- Closes one end of the table under a laboratory machine. A compressor 400 mm wide and 480 mm high must pass through it.
- Datum: the middle of its lower edge, on the outer face.
- The table's side walls continue from it, 60 mm behind the datum. Their outer faces lie 295 mm to each side.
- The floor sheet meets its inner face, with the floor's upper side at 4 mm height. The lid rests on it at 790 mm.
- The lid's skirt hangs down to 765 mm. Its inside runs 1 mm outside the table's outline, with 26 mm corner radii.
- Plates 12 mm thick fit inside both corners, from 4 mm and from 778 mm up. They reach 60 mm in from the outer faces.
- Load: the 400 kg machine may rock onto two diagonal feet, so one corner takes 400 x 9.81 / 2 = 2.0 kN.
- Indoors, 10 to 40 °C, wiped with mild detergent.
- 40 a year.

The end must carry a corner load of 2.0 kN and still let the compressor through. One 2 mm DC01 sheet, laser-cut, bent and powder coated, does both.

- **Shape:** a U, 590 mm wide and 790 mm high, with 60 mm returns that meet the side walls. The returns stiffen the strips beside the opening.
- **Corners:** 25 mm outside radius, which keeps the 1 mm gap to the skirt. So large a radius needs a matching punch or bending in steps.
- **Opening:** 450 x 540 mm, which leaves 25 mm on each side of the compressor and 60 mm of height for lifting it in. Its lower edge is 93 mm above the floor, so the compressor is lifted over a sill.
- **What remains:** a closed frame, 70 mm wide at the sides, 97 mm below and 153 mm above. Beside the opening, each corner has about 118 x 2 = 236 mm² of steel, so the mean stress is 2,000 / 236 = 8.5 MPa.
- The opening stays 45 mm clear of the bends, so bending does not distort its edge.

The part in build123d (millimetres):

```python
"""Left end."""

from build123d import *

CUT, ADD = Mode.SUBTRACT, Mode.ADD
SHEET = 2


def pair(half, middle=0):
    return [middle - half, middle + half]


def shifted(points, gap):
    """The polyline that runs at a gap to the left of the points."""
    points = [Vector(p) for p in points]
    normals = [(b - a).normalized().rotate(Axis.Z, 90) for a, b in zip(points, points[1:])]
    return [p + (m + n) * gap / (1 + m.dot(n)) for p, m, n in zip(points, normals[:1] + normals, normals + normals[-1:])]


TABLE_W = 590
TABLE_Z = 845
TABLE_R = 25
PLINTH = 50
TOP_T = 5
RETURN = 60
WALL_H = TABLE_Z - TOP_T - PLINTH
END_OPENING, END_OPENING_Z = (450, 540), 417


def slab(xs, ys, zs, r=0, mode=ADD, plane=Plane.XY):
    with BuildSketch(plane.offset(zs[0])) as outline:
        with Locations((sum(xs) / 2, sum(ys) / 2)):
            size = abs(xs[1] - xs[0]), abs(ys[1] - ys[0])
            RectangleRounded(*size, r) if r else Rectangle(*size)
    extrude(outline.sketch, zs[1] - zs[0], dir=plane.z_dir, mode=mode)


def fold(plane, points, width, t=SHEET, r=None):
    """Folded sheet: one face runs through the points, the metal lies to its left, and r is the inner radius."""
    r, near, far = r or t, shifted(points, 0), shifted(points, t)
    lefts = [(b - a).cross(c - b).Z > 0 for a, b, c in zip(near, near[1:], near[2:])]
    with BuildSketch(plane) as section:
        with BuildLine():
            FilletPolyline(*near, radius=[r + t * left for left in lefts])
            FilletPolyline(*far, radius=[r + t * (not left) for left in lefts])
            Line(near[0], far[0])
            Line(near[-1], far[-1])
        make_face()
    extrude(section.sketch, width / 2, both=True)


def end_wall():
    fold(Plane.XY.offset(WALL_H / 2), [(-TABLE_W / 2, RETURN), (-TABLE_W / 2, 0), (TABLE_W / 2, 0), (TABLE_W / 2, RETURN)], WALL_H, r=TABLE_R - SHEET)


with BuildPart() as end:
    end_wall()
    slab(pair(END_OPENING[0] / 2), pair(END_OPENING[1] / 2, END_OPENING_Z - PLINTH), (-SHEET, 0), 10, CUT, Plane.XZ)

result = end.part
```
